- Stops a wheeled toy robot from tipping onto its face: it touches down under the toe and slides.
- Datum: the floor, under the driven wheel's contact.
- Sole: 1.7 mm thick, its underside 3 mm up. It has a slot 2.9 mm wide fore and aft and 17.3 mm long across, centred 14.6 mm ahead of the wheel.
- The shoe is two halves that close sideways, and the slot is open at their joint until then.
- In normal driving the part must clear the floor.
- Load: the whole robot, 4.1 N, at a sudden stop; up to 20 N when a child leans on it.
- Smooth floors and tables, which it must not scratch.
- 200,000 a year.

The two halves of the sole close round this part, so it needs no screw or glue. It has an H-shaped section. A neck 2.6 mm thick stands in the slot, a head 4.3 mm wide lies above the sole, and a foot 6 mm wide lies below. A load from the floor presses the foot's ledges flat against the sole.

Acetal slides well on hard floors and doesn't scratch them. The mould parts across the middle of the length and opens lengthwise, so the grooves are no undercuts.

The underside is 0.65 mm above the floor when the part sits up against the sole. The groove is 2.1 mm high on a 1.7 mm wall, so the skid can hang 0.4 mm lower and still clears by 0.25 mm. At 0.65 mm the robot tips only about 2 degrees before the front edge lands. The front corner is rounded to 0.8 mm and the ends are bevelled, so that it rides over small ridges.

The part in CadQuery (millimetres):

```python
"""Toe skid. Its grooves ride on the edges of a slot in the sole.
x runs to the rear, with the wheel's contact at x = -21; y is the height over the floor; z runs across, from the middle of the skid."""

import cadquery as cq

WALL = 1.7
RIB_DRAFT = 0.6  # degrees
FAR = 32  # twice this reaches past the part
SOLE_Z = 3
SKID_L = 17
SKID_GAP = 0.6
SKID_NECK = (-36.9, -34.3)

(front, rear), low, high = SKID_NECK, SOLE_Z - 0.05, SOLE_Z + WALL + 0.35
middle = (front + rear) / 2

runner = (
    cq.Sketch()
    .polygon([(front - 1.9, low), (front - 1.6, SKID_GAP), (rear + 0.6, SKID_GAP), (rear + 1.5, low), (front - 1.9, low)])
    .vertices("<Y")
    .fillet(0.8)
)
neck = (
    cq.Workplane("XY")
    .moveTo(middle, (low + high) / 2)
    .rect(rear - front, high - low + 1)  # runs into the runner and the head
    .extrude(SKID_L / 2, taper=RIB_DRAFT)
)
head = (
    cq.Workplane("XY")
    .moveTo(middle + 0.05, high + 0.55)
    .rect(rear - front + 1.7, 1.1)
    .extrude(SKID_L / 2, taper=RIB_DRAFT)
)
bevel = (
    cq.Workplane("YZ")
    .polyline([(0, SKID_L / 2 - 2.6), (2.6, SKID_L / 2), (0, SKID_L / 2)])
    .close()
    .extrude(2 * FAR, both=True)
)  # the bevelled ends

skid = (
    cq.Workplane("XY")
    .placeSketch(runner)
    .extrude(SKID_L / 2, taper=RIB_DRAFT)
    .union(neck)
    .union(head)
    .cut(bevel)
    .mirror("XY", union=True)
)

result = skid
```
